Holds the stator and rear shaft bearing of a small robot joint motor.
- Datum: rear face of the gear unit, z away from it, on the shaft axis.
- Gear unit: a Ø42.96 spigot, 1 mm high, and three M3 threads on a Ø49.5 circle.
- Stator: z = 2 to 22, Ø42.96 but for the last 3 mm at each end, which are Ø38.96; bonded in; peak torque 0.48 Nm, and it must lose its heat.
- Bearing: 15 x 24 x 5, z = 23 to 28, fitted from the gear side and bonded in.
- A Ø41 brake ring turns at z = 31 to 33.
- A 4 mm plate closes the rear at z = 34.5. Long M3 screws run from it to the gear unit.
- Three Ø1.3 leads must get from the stator to the rear, past the plate's edge. A rubber grommet for a Ø6 hole guards them where they pass through the wall.
- The whole slides into a Ø57 bore.
- 1,200 a year.

Stator, gear spigot and bearing must share one axis, or the rotor runs off centre in its air gap. One Ø43 bore therefore takes both the spigot and the stator. The Ø24.03 bearing seat follows it from the same end, so a lathe cuts them all in one chucking. The material is aluminium 6061, which carries the stator's heat outward.

A lip, 2 mm thick and bored Ø21, stops the bearing. Behind it the bore opens to Ø43 again, which clears the brake ring by 1 mm all round.

The outside is Ø56, 0.5 mm clear of the bore round it. That makes the wall 6.5 mm, enough for the three Ø3.4 screw holes with 1.5 mm on either side.

The leads come out through a Ø6 hole at z = 19 and lie in a flute that runs to the rear end. It is 3.5 mm deep, so they stay below the outside, and it leaves 3 mm of wall.

The model, in CadQuery:

```python
"""Small motor housing. The gear unit's rear face, z = 0 in the brief, is at z = 26 here."""

import cadquery as cq

BEARING_R, BEARING_H, LIP_R, LIP_Z = 12, 5, 10.5, 7
PLATE_Z = 11.5
LEAD_ANGLE, FLUTE_D, FLUTE_DEPTH, FLUTE_L = -30, 10, 3.5, 19.5  # the motor's leads lie in a flute, below the motor housing's outside

# Heights count from the joint's output face, 26 mm in front of the gear unit's rear face
gear_top = 26
motor_r = 28
stator_r = 21.5
stator_h = 20
bearing_z = gear_top + stator_h + 3

z = bearing_z
top = z + PLATE_Z
bearing_bore = BEARING_R + 0.015
break_edge = 0.3

shell = (
    cq.Workplane("XZ")
    .polyline([
        (stator_r + break_edge, gear_top),
        (motor_r, gear_top),
        (motor_r, top),
        (stator_r, top),
        (stator_r, z + LIP_Z),
        (LIP_R, z + LIP_Z),
        (LIP_R, z + BEARING_H),
        (bearing_bore, z + BEARING_H),
        (bearing_bore, z + break_edge),
        (bearing_bore + break_edge, z),
        (stator_r, z),
        (stator_r, gear_top + break_edge),
    ])
    .close()
    .revolve(360, (0, 0, 0), (0, 1, 0))
)

flute = (
    cq.Workplane("XY", origin=(motor_r - FLUTE_DEPTH + FLUTE_D / 2, 0, top))
    .circle(FLUTE_D / 2)
    .extrude(-FLUTE_L)
    .rotate((0, 0, 0), (0, 0, 1), LEAD_ANGLE)
)

lead_exit = (
    cq.Workplane("YZ", origin=(stator_r - 0.5, 0, z - 4))
    .circle(6 / 2)
    .extrude(motor_r - stator_r)
    .rotate((0, 0, 0), (0, 0, 1), LEAD_ANGLE)
)

tie_screws = (
    cq.Workplane("XY", origin=(0, 0, gear_top - 1))
    .polarArray((motor_r + stator_r) / 2, 0, 360, 3)
    .circle(3.4 / 2)
    .extrude(top - gear_top + 2)
)

result = shell.cut(flute).cut(tie_screws).cut(lead_exit)
```
